- Drives a laden platform sideways by a rack. 120 a year.
- Rack: module 2, 20° pressure angle, 20 mm wide, steel.
- The pinion's axis is 32 mm below the rack's pitch line. A guard lies 40.5 mm below the axis.
- Gearbox shaft: 14 mm, with a key 5 mm wide and 25 mm long that stands 2 mm out of the shaft. A shoulder lies 8 mm beyond the rack's edge on the motor's side; a washer and an M6 screw hold the free end.
- Force at the rack: 980 N lasting, 1450 N peak, both ways, at up to 150 mm/s.
- Dry and indoors, behind guards.

A pitch radius of 32 mm at module 2 makes 32 teeth. The tips reach 34 mm from the axis, which leaves 6.5 mm to the guard.

The face is 20 mm, as wide as the rack. At 1450 N the tooth root sees about 1450 / (20 x 2 x 0.365) = 99 MPa, which C45 bears without hardening.

The key is the tighter spot. The peak torque is 46 N m, or 6.6 kN at the shaft's surface. I add a 34 mm hub that makes the pinion 28 mm long, so it reaches the shaft's shoulder and covers the whole key. About 20 mm of straight key at 2 mm height then gives 166 MPa.

The keyway is 5 P9, which is 4.958 to 4.988 mm, and is drawn at 4.973 mm. In a sliding fit, 5 D10, the key would have 0.03 to 0.11 mm of play, and since the force goes both ways it would knock at each reversal. So tight a pinion is drawn onto the key by a nut on a stud in the shaft's M6 thread; hammer blows would harm the gearbox's bearings.

The blank is turned and the bore reamed, the teeth are hobbed on that bore so that they run true to it, and the keyway is broached. The teeth are thinned by 0.2 mm, so that they don't wedge in the rack.

The part in FreeCAD (millimetres):

```python
"""Slide pinion. z runs along its axis towards the motor, from 0 at the free end; the rack's edge on the motor's side is at 20."""

import math
import FreeCAD as App
import Part
from FreeCAD import Vector

BACKLASH = 0.2
RACK_MODULE = 2
SLIDE_TEETH = 32
RACK_W = 20
SLIDE_SHAFT = 14
SLIDE_HUB = (34, 28)


def polar(r, angle):
    return Vector(r * math.cos(math.radians(angle)), r * math.sin(math.radians(angle)), 0)


def spline(points):
    curve = Part.BSplineCurve()
    curve.interpolate(points)
    return curve.toShape()


def spur(module, teeth):
    """Involute teeth of 20 degrees, one of them on +x."""
    pitch, pressure = module * teeth / 2, math.radians(20)
    base, root, tip = pitch * math.cos(pressure), pitch - 1.25 * module, pitch + module
    involute = lambda a: math.tan(a) - a
    half = lambda r: math.degrees((math.pi * module - 2 * BACKLASH) / (4 * pitch) + involute(pressure) - involute(math.acos(min(base / r, 1))))
    low = max(base, root)
    radii = [low + (tip - low) * f for f in (0, 0.15, 0.4, 0.7, 1)]
    edges = []
    for k in range(teeth):
        mid, following = 360 * k / teeth, 360 * (k + 1) / teeth
        up, down = [polar(r, mid - half(r)) for r in radii], [polar(r, mid + half(r)) for r in radii[::-1]]
        gap = [down[-1], *([polar(root, mid + half(low)), polar(root, following - half(low))] if root < low else []), polar(low, following - half(low))]
        edges += [spline(up), Part.makeLine(up[-1], down[0]), spline(down), *map(Part.makeLine, gap, gap[1:])]
    return Part.Face(Part.Wire(edges))


KEYS = {SLIDE_SHAFT: (5, 3, 2.3, 25)}  # DIN 6885: width, depth in shaft and hub, length
KEY_GRIP = 0.027  # the hub's keyway is P9, drawn at the middle of its tolerance, since the force reverses


def keyed_bore(bore, width):
    key, _, deep, _ = KEYS[bore]
    shaft = Part.makeCylinder(bore / 2, width)
    keyway = Part.makeBox(bore / 2 + deep, key - KEY_GRIP, width, Vector(0, -(key - KEY_GRIP) / 2, 0))
    return shaft.fuse(keyway)


pinion = spur(RACK_MODULE, SLIDE_TEETH).extrude(Vector(0, 0, RACK_W))
hub = Part.makeCylinder(SLIDE_HUB[0] / 2, SLIDE_HUB[1] - RACK_W, Vector(0, 0, RACK_W))

result = pinion.fuse(hub).cut(keyed_bore(SLIDE_SHAFT, SLIDE_HUB[1])).removeSplitter()
Part.show(result)
```
